- Carries two guide rails under a sliding steel tube, 127 mm square and 1,283 mm long, and keeps them straight and parallel.
- Datum: the tube's front end, its centre line, and the plane of the rail seats.
- Rails: size 30, 28 mm wide, centred 46 mm either side, starting at 39 mm. Each has 16 M8 screws, from 59 mm on at 80 mm pitch, which reach 11 mm past the seat.
- A shield bar hangs from two M8 screws at 28 mm, 22 mm either side of centre.
- The guide blocks run 6 mm below the seats; nothing fixed may touch them.
- When the drives brake at full force, a block presses with up to about 10 kN or pulls with up to 7 kN, anywhere along the rail.
- The tube is of weldable steel, with a 12.7 mm wall and corners rounded to 19 mm. A flange is welded across the front ends of tube and part, and reaches 18.5 mm below the seats. 50 a year.

The tube's own underside is neither flat enough for rails nor wide enough: between its rounded corners lie 89 mm, and the rails take up 120 mm. So the seats get a bar of their own. It is S235 flat bar, 19 mm thick, sawn to the tube's length and welded under it.

Welding bends the pair. The seats are therefore milled after stress relief, both in one set-up, which keeps them level with each other. The front flange stops the cutter; one of up to 50 mm leaves its round corners within 25 mm of the flange, clear of the rails. About 4 mm comes off even the highest face, to take up the distortion.

What remains is 12 mm at the seats, enough for the screws' 11 mm as long as the tap can run past them. The tube closes the holes, so they are drilled and tapped after milling: the drill goes 7.75 mm into the tube's wall, and the threads run on 4 mm into it. If one M8 screw takes a block's whole pull of 7 kN, that is 7,000 / 36.6 = 191 MPa.

Between the seats stands a rib 64 mm wide, exactly the space between the rails. Both are pushed against it, so they need no aligning by gauge. It is 3 mm high and clears the guide blocks by 3 mm.

The model, in CadQuery:

```python
"""Ram sole. Welded under the tube; both rails lie against its rib. The origin is level with their seats."""

import cadquery as cq


def grid(us, vs):
    return [(u, v) for u in us for v in vs]


def both(*values):
    return [s * v for v in values for s in (-1, 1)]


def row(first, step, count):
    return [first + step * k for k in range(count)]


X_GUIDE = dict(w=28, holes=row(20, 80, 16))
DATUM_H = 3
X_RAILS = both(46)
X_RAIL_X = 234
RAM_X, RAM_L = 195, 1283
RAM_SIZE = 127
SOLE_T = 12
STOP_BAR_X = 223
STOP_BAR_SCREWS = grid([0], both(22))


def shifted(points, du, dv):
    return [(u + du, v + dv) for u, v in points]


SOLE_SCREWS = shifted(grid(X_GUIDE["holes"], X_RAILS), X_RAIL_X - RAM_X, 0) + shifted(STOP_BAR_SCREWS, STOP_BAR_X - RAM_X, 0)
RIB_W = 2 * X_RAILS[1] - X_GUIDE["w"]

rib = cq.Workplane("XY", origin=(0, 0, -DATUM_H)).box(RAM_L, RIB_W, DATUM_H, centered=(False, True, False))

result = (
    cq.Workplane("XY")
    .box(RAM_L, RAM_SIZE, SOLE_T, centered=(False, True, False))
    .union(rib)
    .faces(">Z")
    .workplane(origin=(0, 0, 0))
    .pushPoints(SOLE_SCREWS)
    .hole(8)
)
```
